Each side beam of the gantry has a home switch, and we need its holder: two per machine, 600 a year. It goes on the beam's outer face, which has a slot along its centre line, 6.2 mm wide with lips 1.6 mm thick. An M4 screw with a slot nut is available; the nut takes 5.8 mm of the slot's length. The face is 20 mm high.

The sensor is a 4 mm barrel, 15 mm long, with a 4 x 6 x 4 mm head at its lower end. It stands upright, its axis 3 mm off the beam's face and its top 19 mm above the slot's centre line, just under a passing magnet. Above the beam a carriage passes 1 mm from the barrel. A belt clamp passes 12 mm off the face. We set the switching point by sliding the holder along the beam, and it must not tilt when tightened.

The holder carries almost no load, but its shape runs in three directions. Printed in PA12 powder it comes out in one piece with no tool.

A 2 mm foot takes the M4 screw. Beside it a lug 6 mm thick has a 4.2 mm hole for the barrel, with its axis 3 mm off the face. The sensor's head butts against the lug's lower side, 4 mm above the screw. That sets the top at 19 mm without measuring, and glue then holds it.

One screw alone would let the holder turn. A tongue 12 mm long, 5.9 mm wide and 1.2 mm deep runs in the slot beside the nut, so the holder slides but stays upright. It is shallower than the lips.

The lug ends 9 mm above the slot's centre, below the beam's top edge, so only the barrel rises beside the carriage. The screw's axis is 7.5 mm to the side of the sensor's, which leaves the key free access.

The part in CadQuery (millimetres):

```python
"""Sensor holder, about its screw's axis on the beam's face: x points up, y runs along the beam toward the sensor and z points off the face."""

import cadquery as cq

M4_CLEAR = 4.5
WALL = 2
SENSOR_D = 4
SENSOR_SIDE, SENSOR_FOOT, SENSOR_LUG, SENSOR_LUG_T, SENSOR_LUG_PLAY = 7.5, 8.4, (4, 9), 6, 0.2  # the holders, about their screw
TONGUE = (12, 5.9, 1.2)


def block(x, y, z):
    """A box between three pairs of limits."""
    return cq.Workplane("XY", origin=(min(x), min(y), min(z))).box(
        abs(x[1] - x[0]), abs(y[1] - y[0]), abs(z[1] - z[0]), centered=False
    )


half, (long, wide, high) = SENSOR_FOOT / 2, TONGUE

holder = (
    block((-half, SENSOR_LUG[1]), (-half, half), (0, WALL))
    .union(block(SENSOR_LUG, (-half, SENSOR_SIDE + half), (0, SENSOR_LUG_T)))
    .union(block((-half, half), (-half - long, -half), (0, WALL)))
    .union(block((-wide / 2, wide / 2), (-half - long, -half), (-high, 0)))
)

holder = (
    holder.copyWorkplane(cq.Workplane("XY"))
    .circle(M4_CLEAR / 2)
    .cutBlind(WALL)
    .copyWorkplane(cq.Workplane("YZ", origin=(0, SENSOR_SIDE, SENSOR_LUG_T / 2)))
    .circle((SENSOR_D + SENSOR_LUG_PLAY) / 2)
    .cutBlind(SENSOR_LUG[1])
)

result = holder
```
